The last turning piece of a welding robot's wrist carries the torch and lets its cable pass through a 45 mm hole; drives load it with up to 30 N m about its axis and 70 N m across it. From the front face of a 60 mm bore bearing ring, 8 mm wide, a gear with eight M3 threads on a 53 mm circle ends 2.1 mm behind, a 65 mm lip seal runs from 2 to 7 mm in front, the fixed housing ends at 8.1 mm, and the tool face lies at 17 mm. The torch's foot brings a spigot of 61.97 mm, 2.5 high, four M4 screws on a 72 mm circle that enter 6 mm, and a 4 mm pin at 36 mm radius, 22.5° from the nearest screw, that enters 5 mm. At the axis's zero, a 4 mm gauge hole in the rim lines up with one in the housing's side; seen from the tool, it lies a quarter turn clockwise from the pin. Make 400 a year, for spatter and dust.

Seal, bearing and tool share one axis, so I turn all their diameters on one piece of 42CrMo4. A 60 mm nose, 2 mm long, centres in the bearing. The 65 mm shoulder behind the seal track clamps the ring against the gear, as the nose stops 0.1 mm short of it.

Eight M3 screws hold it, sunk below the 62 mm pilot's floor so that the torch's foot lies flat. At about 3 kN each, which takes class 12.9, they press the shoulder on the ring at a mean radius of 31 mm, and hold 8 × 3,000 × 0.12 × 0.031 = 89 N m by friction, against 30. The 70 N m across adds about 660 N to the worst screw.

The rim is 84 mm wide and 8 thick, and clears the housing by 0.9 mm. Its M4 threads go right through, so all 8 mm are usable. There are eight of them, which leaves four spare. The pin hole stops about 0.4 mm short of the back; that skin carries nothing.

CAD program (CadQuery, mm):

```python
"""Tool flange. z points to the tool, from 0 at the nose's rear end; the bearing ring's front face is at z = 2."""

import math
import cadquery as cq

CLEARANCE = {3: 3.4}
COUNTERBORE = {3: 6.2}
LEAD_IN = 0.5
PIN_FIT = 0.02  # a dowel is so tight in the piece that keeps it, and so free in the other
GAUGE_PIN = 4  # each axis has a pair of holes that line up at its zero, for mastering

PASSAGE = 45
TOOL_PILOT, TOOL_DOWEL = 62, (36, 0)

# Half section (radius, z), with a lead-in on each edge
profile = [
    (60 / 2 - LEAD_IN, 0), (60 / 2, LEAD_IN), (60 / 2, 2),
    (65 / 2 - LEAD_IN, 2), (65 / 2, 2 + LEAD_IN), (65 / 2, 11),
    (84 / 2 - LEAD_IN, 11), (84 / 2, 11 + LEAD_IN), (84 / 2, 19 - LEAD_IN), (84 / 2 - LEAD_IN, 19),
    (TOOL_PILOT / 2 + LEAD_IN, 19), (TOOL_PILOT / 2, 19 - LEAD_IN), (TOOL_PILOT / 2, 16),
    (PASSAGE / 2 + LEAD_IN, 16), (PASSAGE / 2, 16 - LEAD_IN), (PASSAGE / 2, LEAD_IN), (PASSAGE / 2 + LEAD_IN, 0),
]
flange = cq.Workplane("XZ").polyline(profile).close().revolve(360, (0, 0), (0, 1))

# Flange bolts, with their heads sunk below the pilot's floor
flange = (
    flange.copyWorkplane(cq.Workplane("XY", origin=(0, 0, 16)))
    .polarArray(53 / 2, 0, 360, 8)
    .cboreHole(CLEARANCE[3], COUNTERBORE[3], 16 - 11)
)

# M4 tool holes
flange = (
    flange.copyWorkplane(cq.Workplane("XY", origin=(0, 0, 19)))
    .polarArray(72 / 2, 22.5, 360, 8)
    .hole(4)
)

# Reamed dowel hole; the drill goes 1 deeper, to leave room for the reamer's lead
reamed, drilled = (4 + PIN_FIT) / 2, 3.8 / 2
depth = 19 - 13.5
dowel_hole = (
    cq.Workplane("XZ", origin=(*TOOL_DOWEL, 19))
    .polyline([
        (0, 0), (reamed, 0), (reamed, -depth), (drilled, -depth), (drilled, -depth - 1),
        (0, -depth - 1 - drilled / math.tan(math.radians(59))),
    ])
    .close()
    .revolve(360, (0, 0), (0, 1))
)

# Zero mark in the rim
zero_mark = cq.Workplane("XZ", origin=(0, -40, 15)).circle(GAUGE_PIN / 2).extrude(4)

result = flange.cut(dowel_hole).cut(zero_mark)
```
